Design the holder for a small plunger switch that senses when a robot's bumper is touched. There are four in each robot, so 4,000 a year.

Measure from the bumper's contact pad in its released position, and from the top of the steel base plate.
- The switch lies level, its axis 16 mm above the plate and its plunger toward the pad. It has an M6 x 0.75 neck, a 10 mm body behind it and a 3 mm nut in front. The nut's face belongs 24 mm behind the pad.
- A light spring between nut and pad pushes back with 5 to 9 N.
- The plate has M4 threads 49 and 61 mm behind the pad.
- The bumper travels 10 mm. The plunger just reaches the released pad and has a stroke of 10.5 mm. The switch trips after 1.5 mm. Moulded bumpers vary by about a millimetre, so the fitter must be able to set the trip point from above.

The trip point is the real task: an error of 1.5 mm would leave the switch pressed for good or double its dead stroke. Set more than 0.5 mm too near the pad, the plunger even bottoms before the bumper stops, and switch and leg take the blow. So the bracket itself moves. Its foot has two slots that let it shift 1.5 mm each way along the plunger before the M4 screws are tightened, with the plunger just touching the released pad. Both screws lie behind the switch, where a driver reaches them.

The rest is an angle folded from 2.5 mm DC01, 18 mm wide, laser-cut and zinc plated. The upright leg is 24 mm tall with a 6.2 mm hole at 16 mm, and the switch is clamped there between its body and its nut. The spring's 9 N at that height bends the leg with 0.144 N m, about 8 MPa, so the sheet is chosen for a firm clamp and not for strength.

The model, in build123d:

```python
"""Switch bracket.

y = 0 is the leg's front face, 27 mm behind the pad, which lies toward -y; z = 0 is the top of the plate.
BUMPER_PAD_Z (the switch's axis) and PLATE_TOP are heights above the floor.
"""

import math
from build123d import *

WALL = 3  # default of wall_section; this part gives its own thickness
CLEAR = {3: 3.4, 4: 4.5, 5: 5.5, 6: 6.6, 8: 9}  # ISO 273 clearance holes
BUMPER_PAD_Z = 58
PLATE_TOP = 42
SWITCH_BRACKET_T = 2.5
SWITCH_BRACKET_BOLTS = (22, 34)
SWITCH_SETTING = 3


def shape(points):
    """A face in XY through corners (u, v) or (u, v, radius)."""
    spots, ends, edges = [Vector(p[0], p[1]) for p in points], [], []
    for k, (p, at) in enumerate(zip(points, spots)):
        a, b = (spots[k - 1] - at).normalized(), (spots[(k + 1) % len(spots)] - at).normalized()
        radius, half = p[2] if len(p) > 2 else 0, math.radians(a.get_angle(b)) / 2
        run = radius / math.tan(half)
        ends.append((at + a * run, at + (a + b).normalized() * (radius / math.sin(half) - radius), at + b * run) if radius else (at,))
    for here, after in zip(ends, ends[1:] + ends[:1]):
        if len(here) == 3:
            edges.append(Edge.make_three_point_arc(*here))
        if (after[0] - here[-1]).length > 1e-6:
            edges.append(Edge.make_line(here[-1], after[0]))
    return Face(Wire(edges))


def shifted(path, by):
    """The profile moved to its left, with concentric corners."""
    spots = [Vector(p[0], p[1]) for p in path]
    ways = [(b - a).normalized() for a, b in zip(spots, spots[1:])]
    out = []
    for p, at, a, b in zip(path, spots, ways[:1] + ways, ways + ways[-1:]):
        left = Vector(-a.Y - b.Y, a.X + b.X)
        if a is b:  # an end stays level or upright
            left = Vector(left.X, 0) if abs(left.X) > abs(left.Y) else Vector(0, left.Y)
        at += left * (by / left.dot(Vector(-a.Y, a.X)))
        out.append((at.X, at.Y, p[2] and max(p[2] - by * math.copysign(1, a.cross(b).Z), 0.5)))
    return out


def wall_section(path, wall=WALL):
    """Corners of an even wall that lies left of a profile."""
    return [*path, *reversed(shifted(path, wall))]


def folded(path, thickness):
    """The section of bent sheet that lies left of path; the inside radius is one thickness."""
    spots = [Vector(p) for p in path]
    radii = [thickness * (2 if (b - a).cross(c - b).Z > 0 else 1) for a, b, c in zip(spots, spots[1:], spots[2:])]
    return shape(wall_section([(*p, r) for p, r in zip(path, [0, *radii, 0])], thickness))


def pierce(plane, *rows):
    """Through holes square to plane in the part being built; each row is (diameter, places)."""
    add([Solid.make_cylinder(d / 2, 600, Plane(plane.from_local_coords((u, v, -300)), z_dir=plane.z_dir))
         for d, places in rows for u, v in places], mode=Mode.SUBTRACT)


with BuildPart() as bracket:
    with BuildSketch(Plane.YZ):
        add(folded([(0, 24), (0, 0), (SWITCH_BRACKET_BOLTS[1] + 8, 0)], SWITCH_BRACKET_T))
    extrude(amount=9, both=True)
    with BuildSketch(), Locations(*((0, v) for v in SWITCH_BRACKET_BOLTS)):  # slots to set the switch's trip point
        SlotCenterToCenter(SWITCH_SETTING, CLEAR[4], rotation=90)
    extrude(amount=SWITCH_BRACKET_T, mode=Mode.SUBTRACT)
    pierce(Plane.XZ, (6.2, [(0, BUMPER_PAD_Z - PLATE_TOP)]))

result = bracket.part
```
